Two bars hold a machine's rail beam off its deck, so that 8 mm hoses can run out underneath. The same bar must serve at both ends.

The beam is 210 mm deep, front to back, with a 10 mm steel floor. Measured from its front, M12 x 55 screws come down through floor and bar at 40 and 170 mm into the deck, which is threaded for its full 20 mm. A 10 mm dowel stands 12 mm out of the deck at 70 mm. At 105 mm a cable rises into the beam through a plastic bush, whose barbs measure 25.2 mm across and reach 3 mm below the floor.

With the table at one end, a bar carries 282 kg, or 2.8 kN. Stopping the table takes 23 J over 16 mm, 1.4 kN on average, so count 1.8 kN lengthwise at the peak. Both bars must bear flat. 300 a year.

The screws settle the height: 55 mm less 10 mm of floor and 20 mm of thread leaves 25 mm. That passes the 8 mm hoses easily.

Each riser is sawn from S235 flat bar, drilled for its screws and the cable, and welded under the beam's floor. The undersides of both are milled after welding, so they lie in one plane and the beam isn't twisted when it is screwed down. The dowel holes are drilled and reamed in the same clamping, because welding would pull them off the deck's two dowels, which stand 690 mm apart. Then the risers are painted with the beam, their undersides masked.

The bar runs the beam's full 210 mm and is 50 mm wide. A 28 mm hole in the middle clears the bush's barbs and leaves 11 mm of metal on each side. The screws pass through 13.5 mm holes.

The dowel hole is 14 mm deep, so the dowel can't hold the beam up. If one dowel took the whole lengthwise push, it would press on its hole with 1,800 / (10 x 12) = 15 MPa. The weight gives less than 1 MPa.

CAD program (build123d, mm):

```python
"""Riser."""

from build123d import *

RISER_WAY = 28
BEAM_D = 210
RISER_W, RISER_H = 50, 25
BEAM_DOWEL = (10, 32)
BEAM_DOWEL_Y = 70
DOWEL_HOLE = (8, 14)
CLEAR = {4: 4.5, 5: 5.5, 6: 6.6, 8: 9, 10: 11, 12: 13.5}
RIGHT = (1, 0, 0)
BACK = (0, 1, 0)
UP = (0, 0, 1)
CUT = Mode.SUBTRACT
STANDING = (Align.CENTER, Align.CENTER, Align.MIN)


def span(size, middle=0):
    return middle - size / 2, middle + size / 2


def grid(xs, ys, zs):
    """Every point of these coordinates, each a number or several."""
    xs, ys, zs = (v if isinstance(v, (tuple, list)) else (v,) for v in (xs, ys, zs))
    return [(x, y, z) for x in xs for y in ys for z in zs]


def facing(point, way, across=None):
    """A place whose z points along way, and whose x along across."""
    return Plane(origin=point, z_dir=way, x_dir=across or (BACK if way[0] else RIGHT)).location


RISER_HOLES = span(130, BEAM_D / 2)


def block(xs, ys, zs, mode=Mode.ADD):
    with Locations((min(xs), min(ys), min(zs))):
        Box(*(abs(b - a) for a, b in (xs, ys, zs)), align=Align.MIN, mode=mode)


def bosses(points, way, d, length, mode=Mode.ADD):
    with Locations(*[facing(p, way) for p in points]):
        Cylinder(d / 2, length, align=STANDING, mode=mode)


def holes(points, way, d, depth):
    bosses(points, way, d, depth, CUT)


with BuildPart() as riser:
    block(span(RISER_W), (0, BEAM_D), (0, RISER_H))
    holes(grid(0, RISER_HOLES, 0), UP, CLEAR[12], RISER_H)
    holes([(0, BEAM_DOWEL_Y, 0)], UP, BEAM_DOWEL[0], DOWEL_HOLE[1])
    holes([(0, BEAM_D / 2, 0)], UP, RISER_WAY, RISER_H)

result = riser.part
```
